- Ties a rear corner post and the lower edge of a side wall to the floor of a small robot.
- Datum: the post's M3 screw, 7 mm above the floor. Distances run forward from it.
- Post and wall lining share one inner face, against which this part lies. The wall's M3 screws are at 60 and 80 mm, also 7 mm up.
- Floor screws, M3 from below: at 10 and 70 mm, 7 mm inboard of that face.
- Room: the post's other leg is 6 mm behind the datum; the floor ends 100 mm ahead. A shelf lies 30 mm above the floor, and a ramp begins 18 mm inboard.
- Lifting the robot by its top pulls the post up with at most 40 N.
- Students add small fittings here with M3 screws.
- Two a year, indoors.

Two faces at right angles have to be joined, so an angle does it: 1 mm steel, laser cut, bent once and painted. Both legs are 12 mm, well under the shelf and short of the ramp.

It is 100 mm long, from 5 mm behind the post's screw to 95 mm ahead, which stays clear of the post's other leg and on the floor. Every given screw falls on a 10 mm pitch, so each leg has ten 4 mm holes, 7 mm from the outer corner. The unused ones are for the students' fittings. The floor and the lining close them from behind, so each fitting needs a 3.4 mm hole drilled through the floor under a free hole of the floor leg, and its screw comes from below like the others.

The 40 N pull bends the floor leg over a lever of at most 6.5 mm. If 20 mm of its length works, the stress is 40 × 6.5 / (20 × 1² / 6) = 78 MPa, below the yield of this mild steel. The same piece fits either side.

CAD program (build123d, mm):

```python
"""Side rail, drawn upside down, with x = 0 at the middle of its length.

The face at z = 0 lies on the floor, and the one at y = 0 against the post and the lining.
The post's screw is at x = -45 on one side of the robot and at x = 45 on the other.
"""

from build123d import *

PITCH, HOLE, OBLONG = 10, 4, 6
STEEL = 1
BEND_R = 1
LEG, GAUGE = 12, 7  # an angle's leg, and its hole line from the outer corner
X = Vector(1, 0, 0)
Z = Vector(0, 0, 1)


def row(count, middle=0):
    return [middle + (k - (count - 1) / 2) * PITCH for k in range(count)]


def holes(points, d, plane=Plane.XY):
    with BuildSketch(plane) as sketch:
        with Locations(*points):
            Circle(d / 2)
    return sketch.sketch


def outline(points, plane=Plane.XY):
    """A polygon; a third number rounds that corner."""
    with BuildSketch(plane) as sketch:
        Polygon(*[p[:2] for p in points], align=None)
        for x, y, radius in (p for p in points if len(p) > 2):
            fillet(sketch.vertices().sort_by_distance((x, y, 0))[0], radius)
    return sketch.sketch


def bent(points, plane, t=STEEL, radius=BEND_R):
    """The section of a bent strip that lies to the left of the points; a third number is that bend's inner radius."""
    line = [Vector(*p[:2]) for p in points]
    ways = [(b - a).normalized() for a, b in zip(line, line[1:])]
    lefts = [Z.cross(way) for way in ways]
    right, left = [points[0]], [tuple(line[0] + lefts[0] * t)[:2]]
    for k in range(1, len(line) - 1):
        r, outside = (*points[k], radius)[2], ways[k - 1].cross(ways[k]).Z > 0
        corner = line[k] + (lefts[k - 1] + lefts[k]) * (t / (1 + lefts[k - 1].dot(lefts[k])))
        right.append((*points[k][:2], r + t * outside))
        left.append((corner.X, corner.Y, r + t * (not outside)))
    return outline([*right, points[-1], tuple(line[-1] + lefts[-1] * t)[:2], *reversed(left)], plane)


stations = row(10)
start = None
end = None
oblong = False

start, end = start or stations[0] - PITCH / 2, end or stations[-1] + PITCH / 2
with BuildPart() as part:
    extrude(bent([(LEG, 0), (0, 0), (0, -LEG)], Plane.YZ.offset(start)), end - start, dir=X)
    extrude(holes([(x, GAUGE) for x in stations], HOLE), -STEEL, mode=Mode.SUBTRACT)
    with BuildSketch(Plane.XZ):
        with Locations(*[(x, -GAUGE) for x in stations]):
            SlotOverall(OBLONG, HOLE, rotation=90) if oblong else Circle(HOLE / 2)
    extrude(amount=-STEEL, mode=Mode.SUBTRACT)

result = part.part
```
